Cattle open the valve of a drinking bowl by pushing this part down with the nose; we need 30,000 a year, for outdoor use. It turns on an M6 bolt between cheeks 52.8 mm apart. From that hinge axis, a crowned valve cap stands 27 mm below and 11.5 mm ahead; it moves 3 mm back and resists with up to 75 N, and 30 N at the nose must overcome that. The bowl's floor lies 138 mm below the axis, flat from 56 to 134 mm ahead, and the channel down to it narrows to 51 mm at the rim, 55 mm below the axis.

The part must also swing up 45° and stop there, then fall back by itself. Two fixed shoulders serve as stops: their rear faces lie 8 mm behind the axis, their tops 47.5 mm below it. Slots 7 mm wide, centred 22.3 mm to each side, lead past them into an open pocket behind. They rise to 11.5 mm below the axis, and in the pocket's floor, 42.5 mm below the axis, they reach 35 mm behind it. The nose may push 100 N down or up.

The pad's middle sits 99 mm ahead of the hinge. At full stroke it has swung back to 86 mm, and the cap pushes 29 mm from the hinge: 75 × 29 / 86 = 25 N. The pad is round, 70 mm across, and its face lies 110 mm below the hinge, so it can sink 10 mm without touching the floor.

The part is injection moulded in polypropylene, with 3.5 mm walls and an open back, so it needs only side pins for the 6.3 mm hinge bore. It must be a UV-stabilised impact grade, as plain polypropylene turns brittle in sun and frost. Two ribs stiffen the shank. The face that meets the cap is a 22 mm bridge from rib to rib, so a shove goes into the ribs and not into the thin front.

Two hooks run back through the slots and catch 5.5 mm deep behind the shoulders. 100 N on the pad's 148 mm arm becomes 295 N at 50 mm, about 5 MPa of pressure where the two hooks catch. It also bends them: 147 N on each, 17 mm off the middle of an arm 19 mm deep and 5.3 mm thick, gives 147 × 17 / (5.3 × 19² / 6) = 8 MPa, and the pull adds 1.5 MPa. Polypropylene yields at about 25 MPa, so they hold. The pad's weight, ahead of the hinge, brings the paddle down again.

CAD program (CadQuery, mm):

```python
"""Paddle, at rest. z points up and ahead is toward -y; the hinge axis lies at y = -94, z = 142.5."""

from math import cos, radians, sin, sqrt, tan
import cadquery as cq

DRAFT = 0.75
SLOPE = tan(radians(DRAFT))
HEIGHT = 150
PART_Z = 84  # height of the bowl's parting line, from which its draft runs
LIP_R = 115.5
TOWER_FRONT = -83
POCKET_REAR = -20.6
FLOOR_Z = 100
CHANNEL_X = 26.5
HINGE_Y = -94
HINGE_Z = 142.5
HINGE_BORE = 6.3
HEEL_Y, PADDLE_TOP = -87, 151
LIFT = -45
STOP_Y = -89.5
STOP_Z = 95
STOP_WALL = 3.6
HOOK_X, HOOK_T, HOOK_ROOT = 22.3, 6.2, 5  # a hook's place, its thickness at the top of the draft, and the radius of its throat
HOOK_TIP, HOOK_CREST, HOOK_CATCH, HOOK_LAND = 12.5, (10, 24), 5.5, 3.5  # its head, behind and above the shoulder's rear edge
PADDLE_FACE = [(-75, PADDLE_TOP, 0), (-102, PADDLE_TOP, 13), (-134, 33, 62), (-240, 32.5, 0)]
PADDLE_BACK = [(-75, 156, 0), (-92.5, 133.5, 10), (-96.5, 100, 25), (-111.5, 68, 60), (-124, 24, 50), (-240, 25.5, 0)]  # between the cheeks
PADDLE_W, PAD_Y, PAD_R, PAD_BLEND, PADDLE_EDGE = 50.6, -193, 35, 30, 4  # the shank is a little narrow, to clear the drafted channel
PADDLE_WALL, PADDLE_COVE = 3.5, 1.5
HEEL_W, NECK_Y = 55, -106  # widths are those at the foot of the draft
PADDLE_RIB_X = 11
PADDLE_RIB = [  # y and width at the top of the draft, of two lengths that cross at y = -110
    [(-80, 4.9), (-120, 4.9)],
    [(-100, 4.42), (-135, 6.1), (-230, 6.5)],
]
RIB_BACK = [(-75, 150, 0), (-87.5, 141, 0), (-95.5, 100, 25), (-107, 74, 30), (-109.5, 19, 47), (-200, 24, 100), (-240, 26.5, 0)]
BEARING_Y, BEARING_Z = HINGE_Y - 4.7, HINGE_Z - 6  # between rib and side the heel is a sleeve, whose thick rear bears on the bolt
ANVIL_W, ANVIL_H, ANVIL_FRONT = 2 * PADDLE_RIB_X, 7, -112  # the pad that pushes the valve is a bridge from rib to rib
LEVER = 27  # hinge to stem; the outlet lies 20 above the rim, the air gap of EN 1717
VALVE_Z = HINGE_Z - LEVER
STROKE = 3
PORT_WALL = 5.2
PORT_Y = TOWER_FRONT + PORT_WALL + (FLOOR_Z - 1 - PART_Z) * SLOPE
CART_FRONT = 22.8
CAP_FLANGE = 1.5
CAP_CROWN = 0.6
CAP_HEAD = CART_FRONT + STROKE
CAP_TIP = CAP_HEAD + CAP_FLANGE + CAP_CROWN
TOP = cq.Plane(origin=(0, 0, PADDLE_TOP), xDir=(-1, 0, 0), normal=(0, 0, -1))
PADDLE_BASE = 15


def rounding(before, corner, after):
    """Start, middle and end of the arc that rounds a corner (u, v, radius)."""
    b, r = cq.Vector(*corner[:2]), corner[2]
    p = (cq.Vector(*before[:2]) - b).normalized()
    q = (cq.Vector(*after[:2]) - b).normalized()
    half = p.getAngle(q) / 2
    points = (
        b + p * (r / tan(half)),
        b + (p + q).normalized() * (r / sin(half) - r),
        b + q * (r / tan(half)),
    )
    return [(point.x, point.y) for point in points]


def outline(corners, plane="XY"):
    """A closed wire through corners (u, v, radius), the first of them sharp."""
    wire = cq.Workplane(plane).moveTo(*corners[0][:2])
    for before, corner, after in zip(corners, corners[1:], [*corners[2:], corners[0]]):
        if corner[2]:
            start, middle, end = rounding(before, corner, after)
            wire = wire.lineTo(*start).threePointArc(middle, end)
        else:
            wire = wire.lineTo(*corner[:2])
    return wire.close()


def symmetric(half):
    """Those corners and their mirror images."""
    return [*half, *[(-u, v, r) for u, v, r in half[::-1]]]


def drafted(corners, height):
    """The outline extruded down from the paddle's top, narrowing by the draft."""
    return outline(corners, TOP).extrude(height, taper=DRAFT)


def across(corners):
    """A side view (y, z, radius), extruded along x."""
    return outline(corners, "YZ").extrude(2 * LIP_R, both=True)


def under(curve):
    """All that lies under a side view's curve."""
    return across([*curve, (curve[-1][0], -40, 0), (curve[0][0], -40, 0)])


def beside(corners, gap):
    """Corners of the curve that runs at that distance to the left of the given one."""
    ways = [(cq.Vector(*b[:2]) - cq.Vector(*a[:2])).normalized() for a, b in zip(corners, corners[1:])]
    moved = []
    for (u, v, r), a, b in zip(corners, [ways[0], *ways], [*ways, ways[-1]]):
        shift = (a + b) * (gap / (1 + a.dot(b)))
        moved.append((u - shift.y, v + shift.x, r and r - gap * (1 if a.cross(b).z > 0 else -1)))
    return moved


def stop_y(z):
    """The drafted rear face of a shoulder's front wall, on which the hook lands."""
    return STOP_Y + STOP_WALL + (z - STOP_Z) * SLOPE


def hinge_pin(side, start, depth, d=HINGE_BORE):
    """A tapered core pin on the hinge's axis, from x = start inward."""
    return cq.Workplane(
        obj=cq.Solid.makeCone(
            d / 2 + depth * SLOPE,
            d / 2,
            depth,
            cq.Vector(side * start, HINGE_Y, HINGE_Z),
            cq.Vector(-side, 0, 0),
        )
    )


def heel_y(z):
    """The paddle's drafted rear face."""
    return HEEL_Y + (HINGE_Z - z) * SLOPE


def paddle_plan(inset, rise):
    """The paddle's outline at that height above its base, narrowed by the draft."""
    gap = rise * SLOPE
    heel = heel_y(PADDLE_BASE) - inset
    side = beside(
        [
            (0, heel, 0),
            (HEEL_W / 2 - inset, heel, 0),
            (PADDLE_W / 2 - inset, NECK_Y, 100 + inset),
            (PADDLE_W / 2 - inset, PAD_Y, 0),
        ],
        -gap,
    )
    x = side[-1][0]

    # the blend from shank to pad
    pad, blend = PAD_R - inset - gap, PAD_BLEND + inset + gap
    rise_y = sqrt((pad + blend) ** 2 - (x + blend) ** 2)
    centre = cq.Vector(x + blend, PAD_Y + rise_y)
    to_pad = cq.Vector(-(x + blend), -rise_y).normalized()
    middle = centre + (to_pad + cq.Vector(-1, 0)).normalized() * blend
    end = centre + to_pad * blend

    right = [
        side[1][:2],
        *rounding(*side[1:]),
        (x, centre.y),
        (middle.x, middle.y),
        (end.x, end.y),
    ]
    left = [(-u, v) for u, v in right]
    return (
        cq.Workplane("XY", origin=(0, 0, PADDLE_BASE + rise))
        .moveTo(*left[0])
        .lineTo(*right[0])
        .lineTo(*right[1])
        .threePointArc(right[2], right[3])
        .lineTo(*right[4])
        .threePointArc(right[5], right[6])
        .threePointArc((0, PAD_Y - pad), left[6])
        .threePointArc(left[5], left[4])
        .lineTo(*left[3])
        .threePointArc(left[2], left[1])
        .close()
        .val()
    )


def paddle_block(inset=0, edge=PADDLE_EDGE):
    """All that lies under the paddle's face; set in by the wall, its hollow."""
    block = cq.Solid.makeLoft([paddle_plan(inset, 0), paddle_plan(inset, HEIGHT)], True)
    return (
        cq.Workplane(obj=block)
        .intersect(under(beside(PADDLE_FACE, inset)))
        .edges()
        .filter(lambda e: e.BoundingBox().zmin > PADDLE_BASE + 1 and e.Center().y < HEEL_Y - 1)
        .fillet(edge)
    )


def paddle_pin(side):
    return hinge_pin(side, CHANNEL_X, CHANNEL_X - PADDLE_RIB_X + 3)


def hook_corner(back, up, radius):
    """A corner of the hook at rest, which the lift brings so far behind and above the shoulder's rear edge."""
    y, z = stop_y(STOP_Z + up) + back - HINGE_Y, STOP_Z + up - HINGE_Z
    turn = radians(-LIFT)
    return HINGE_Y + y * cos(turn) - z * sin(turn), HINGE_Z + y * sin(turn) + z * cos(turn), radius


HOOK_TOP = [hook_corner(HOOK_TIP, 0, 0), hook_corner(*HOOK_CREST, 7), (-85.5, 118, 7), (HEEL_Y, HINGE_Z, 0)]
HOOK_FOOT = [hook_corner(HOOK_LAND, -HOOK_CATCH, 2), hook_corner(0, -HOOK_CATCH, 0), hook_corner(0, HOOK_ROOT + 1, HOOK_ROOT),
             (-74, 97.5, 22), (-97.5, 98, 12), (-106, 80, 0)]


def hooks(block):
    """Two webs along the paddle's sides, which reach back into the pocket."""
    web = drafted(symmetric([(HOOK_T / 2, PAD_Y, 0), (HOOK_T / 2, POCKET_REAR, 0)]), PADDLE_TOP / 2)
    return (
        web.translate((HOOK_X, 0, 0))
        .union(web.translate((-HOOK_X, 0, 0)))
        .intersect(across([*HOOK_TOP[::-1], *HOOK_FOOT, (PAD_Y, HOOK_FOOT[-1][1], 0), (NECK_Y, HEIGHT + 10, 0)]))
        .intersect(block.union(under([(HEEL_Y - 1, HEIGHT, 0), (0, HEIGHT, 0)])))
    )


def make_paddle():
    block = paddle_block()

    rear, front = [drafted(symmetric([(w / 2, y, 0) for y, w in length]), PADDLE_TOP - 10) for length in PADDLE_RIB]
    rib = rear.union(front)
    anvil = symmetric([(ANVIL_W / 2, PORT_Y - CAP_TIP + (PADDLE_TOP - VALVE_Z) * SLOPE, 0), (ANVIL_W / 2, ANVIL_FRONT, 0)])
    ribs = (
        rib.translate((PADDLE_RIB_X, 0, 0))
        .union(rib.translate((-PADDLE_RIB_X, 0, 0)))
        .cut(under(RIB_BACK))
        .union(drafted(anvil, PADDLE_TOP - VALVE_Z + ANVIL_H))
        .intersect(block)
    )

    bearings = drafted(
        [(PADDLE_RIB_X, BEARING_Y, 0), (HEEL_W, BEARING_Y, 0), (HEEL_W, HEEL_Y, 0), (PADDLE_RIB_X, HEEL_Y, 0)],
        PADDLE_TOP - BEARING_Z,
    ).mirror("YZ", union=True)

    return (
        block.cut(paddle_block(PADDLE_WALL, PADDLE_COVE).cut(bearings))
        .cut(under(PADDLE_BACK))
        .union(ribs)
        .union(hooks(block))
        .cut(paddle_pin(1))
        .cut(paddle_pin(-1))
    )


result = make_paddle()
```
